A connector's front housing hangs on snap hooks along its top edge only, and could rock. This part locks its roof and floor to the guide block behind. Heights are from the middle of the housing, depths from its front face, in mm.
- It goes in from above, last of all, by hand press, and must not fall out.
- Slots through roof and floor: 0.30 wide, front wall at depth 7.8. The roof lies between heights 5.9 and 6.84; the floor mirrors it.
- Two catches of the guide block end at depth 7.8, between heights 3.85 and 5.85 above and below the middle.
- Stops on the housing stand at depth 8.7, from height 7.0 to 7.7, above the roof and below the floor.
- Nothing may stand beyond height 7.9.
- Load: 20 N pulling the housing forward, at worst all on one end.
- Number needed: 200,000 a year.

The stops push this piece forward and the catches hold it back, so it works as a short beam at each end. A flat key 0.25 mm thick and 0.9 mm deep fills the space between them. At worst 20 N acts about 1.2 mm from the catch: 20 x 1.2 / 0.03375 = 710 MPa. Soft stainless would bend; spring-hard 301 holds.

It is stamped flat from strip, with no bends and no plating. The tip is coined first; the piece is then blanked all round, which trims what the coining spreads, and tumbled.

The leg ends 7.7 mm below the middle, so that it reaches past the floor to the lower stop. Its tip tapers over 0.5 mm to find the second slot, both from front to back and, by a coined bevel on each face, to a thickness of 0.15 mm. A head on top rests on the roof and ends the stroke. Just beneath it a barb stands 0.08 mm proud of the front edge and bites into the roof's slot, which keeps the key in.

Strip of 0.25 mm has 0.05 mm of side play in slots 0.30 wide. Strip of 0.3 mm would have none, and a slot moulded slightly narrow would jam the leg, or stop it on the floor if the tip tapered only from front to back.

In the roof's slot that play lets the tip swing about 0.6 mm sideways by the time it meets the floor, and the bevel gathers only 0.075 mm a side. So the leg is steered by hand into the floor's slot, and only then pressed: the barb meets the roof with 0.94 mm to go, when the tip is already 0.86 mm into the floor.

The model, in FreeCAD:

```python
"""Retainer."""

import FreeCAD as App
import Part
from FreeCAD import Vector

LEAD_IN, FILLET = 0.15, 0.2
NOSE_Z = 6.85
BAND_FRONT = 8.7
LUG_Z = 7.7
SOCKET_Z = 5.9
KEY_X, KEY_T, KEY_HEAD_Y = -7.1, 0.25, 5.7  # the slots are 0.3 wide
KEY_Y, KEY_BARB, KEY_POINT, KEY_TIP_T = 7.8, 0.08, 0.5, 0.15


def key_outline():
    """A head, and a pointed leg whose barb bites into the housing's roof."""
    return [(KEY_HEAD_Y, NOSE_Z), (KEY_HEAD_Y, LUG_Z), (BAND_FRONT, LUG_Z), (BAND_FRONT, KEY_POINT - LUG_Z),
            (BAND_FRONT - LEAD_IN, -LUG_Z), (KEY_Y + LEAD_IN, -LUG_Z), (KEY_Y, KEY_POINT - LUG_Z),
            (KEY_Y, SOCKET_Z), (KEY_Y - KEY_BARB, SOCKET_Z + FILLET), (KEY_Y - KEY_BARB, NOSE_Z)]


def tip_wedge():
    """It bevels both faces of the tip. Above the point it is wider than the key, and leaves it whole."""
    tip = KEY_TIP_T / 2
    top = tip + (KEY_T / 2 - tip) / KEY_POINT * 2 * LUG_Z
    sides = [(-tip, -LUG_Z), (tip, -LUG_Z), (top, LUG_Z), (-top, LUG_Z)]
    points = [Vector(KEY_X + x, 0, z) for x, z in sides]
    return Part.Face(Part.makePolygon(points + points[:1])).extrude(Vector(0, BAND_FRONT + 1, 0))


def make_retainer():
    """A cotter through the housing's roof and floor: it locks both to the guide block, so that the housing can't rock."""
    points = [Vector(KEY_X - KEY_T / 2, y, z) for y, z in key_outline()]
    key = Part.Face(Part.makePolygon(points + points[:1])).extrude(Vector(KEY_T, 0, 0))
    return key.common(tip_wedge())


result = make_retainer()
Part.show(result)
```
